A rocking arbor, 6 mm thick, has to swing a pendulum that hangs behind the clock frame. Datum is the arbor's axis, in the plane where your part leaves it. The arbor may be drilled across there. The pendulum pivots 49 mm above and 5 mm to one side. Its rod is 2 mm thick and hangs 11.7 mm behind the plane.

When the arbor rocks 12° in all, the pendulum should swing about 26°. At the limits the arbor turns 7.5° each way. The rod must never jam, but play should be small. A wheel turns 3 mm in front of the plane. The rear plate begins 2.2 mm behind it and is open where you pass. The side force stays under 1 N. The fitter must be able to adjust the beat at this part. 300 a year.

The swing sets the height. Meeting the rod 34 mm above the arbor and 15 mm below the pendulum's pivot multiplies the angle by about 2.2, so 12° becomes 26°.

I bend the part from one 2 mm wire. It rises from the arbor's cross hole, turns aside, then runs back past the plate and ends in a U round the rod. In its plane it keeps 2 mm from the wheel and 1.2 mm from the plate.

The U's legs are 4.6 mm apart between centres. At the limit, rod and U stand 24.5° askew, and the legs' distance across the rod shrinks to 4.6 x cos 24.5° = 4.2 mm. Rod and wires need 4.0 mm, so it stays free.

At 1 N the wire sees 34 / 0.785 = 43 MPa. It is left unhardened, so the fitter can bend it to even the beat.

CAD program (CadQuery, mm):

```python
"""Crutch. Rises from the lever arbor, and ends in a loop round the pendulum rod; it is bent to even the beat."""

import math

import cadquery as cq

HANGER_AT = (5, 49)
CRUTCH_D, CRUTCH_Z, CRUTCH_Y, CRUTCH_R, CRUTCH_FOOT = 2, 10, 34, 2.3, 2.5
PENDULUM_Z = 21.7

x, y, r = HANGER_AT[0], CRUTCH_Y, CRUTCH_R
c = r * math.sqrt(0.5)
loop_z = r + PENDULUM_Z - CRUTCH_Z

start = cq.Vector(0, -CRUTCH_FOOT, 0)
rise_end = cq.Vector(0, y - r, 0)
across_start = cq.Vector(r, y, 0)
across_end = cq.Vector(x, y, 0)
out_start = cq.Vector(x + r, y, r)
out_end = cq.Vector(x + r, y, loop_z)
back_start = cq.Vector(x - r, y, loop_z)
back_end = cq.Vector(x - r, y, loop_z - 4)

centre_line = cq.Wire.assembleEdges([
    cq.Edge.makeLine(start, rise_end),
    cq.Edge.makeThreePointArc(rise_end, cq.Vector(r - c, y - r + c, 0), across_start),
    cq.Edge.makeLine(across_start, across_end),
    cq.Edge.makeThreePointArc(across_end, cq.Vector(x + c, y, r - c), out_start),
    cq.Edge.makeLine(out_start, out_end),
    cq.Edge.makeThreePointArc(out_end, cq.Vector(x, y, loop_z + r), back_start),
    cq.Edge.makeLine(back_start, back_end),
])

result = cq.Workplane("ZX", origin=start.toTuple()).circle(CRUTCH_D / 2).sweep(centre_line)
```
